Core, coils and clamps of a transformer, about 1,040 kg, are lowered by crane into a tank where nobody can see the floor, and two pins on that steel floor must catch them up to 12 mm aside and then keep them from shifting on the road. Each pin enters a 34 mm hole in a steel foot 12 mm thick, which comes to rest 5 mm above the floor, while rubber pads take the weight; allow 1 g sideways, 10.2 kN, which may all fall on one pin. The pin stands in mineral oil at up to 100 °C, has 90 mm of free height above the floor, and is needed 1,000 times a year.

A long cone does the catching and a short cylinder does the holding. The tip is 6 across, so in a 34 mm hole it finds its way from 14 mm aside, against the 12 asked. From there the cone widens to 30 over 30 mm of height and pushes the foot across as it sinks.

The cylinder reaches up to 22, past the foot's top at 17, so a sideways load meets a straight flank and can't climb the cone. Its diameter of 30 leaves 2 mm of play all round. With that play one pin may touch first and take all 10.2 kN, 11 mm above the floor. The 24 mm face inside the bevel only stands on the floor, so the weld must carry this. Filled to its root, the bevel gives a ring 30 outside and 24 inside: 10,200 x 11 / 1,565 = 72 MPa in bending and 10,200 / 254 = 40 MPa in shear, together about 100 MPa against the 235 MPa at which S235 yields.

The pin is turned from S235 bar and parted off, a simple lathe job at 1,000 a year. The 3 mm bevel at its foot makes room for the weld to the floor.

CAD program (build123d, mm):

```python
"""Locating pin."""

from build123d import *

EDGE_BREAK = 0.5
LOCATOR_D = 30
LOCATOR_H = 52
LOCATOR_BEVEL = 3
LOCATOR_CONE_Z = 22
LOCATOR_TIP = 6


def lower_edge(d, z, bevel=EDGE_BREAK):
    return [(d / 2 - bevel, z), (d / 2, z + bevel)]


def step(d, z, next_d):
    return [(d / 2, z), (next_d / 2, z)]


LOCATING_PIN = [(0, 0), *lower_edge(LOCATOR_D, 0, LOCATOR_BEVEL), (LOCATOR_D / 2, LOCATOR_CONE_Z), *step(LOCATOR_TIP, LOCATOR_H, 0)]


def outline(corners, plane=Plane.XZ):
    with BuildSketch(plane) as sketch:
        Polygon(*[corner[:2] for corner in corners], align=None)
        for u, v, *radius in corners:
            if radius:
                fillet(sketch.vertices().sort_by_distance((u, v, 0))[0], radius[0])
    return sketch.sketch


profile = LOCATING_PIN

with BuildPart() as part:
    revolve(outline(profile), Axis.Z)

result = part.part
```
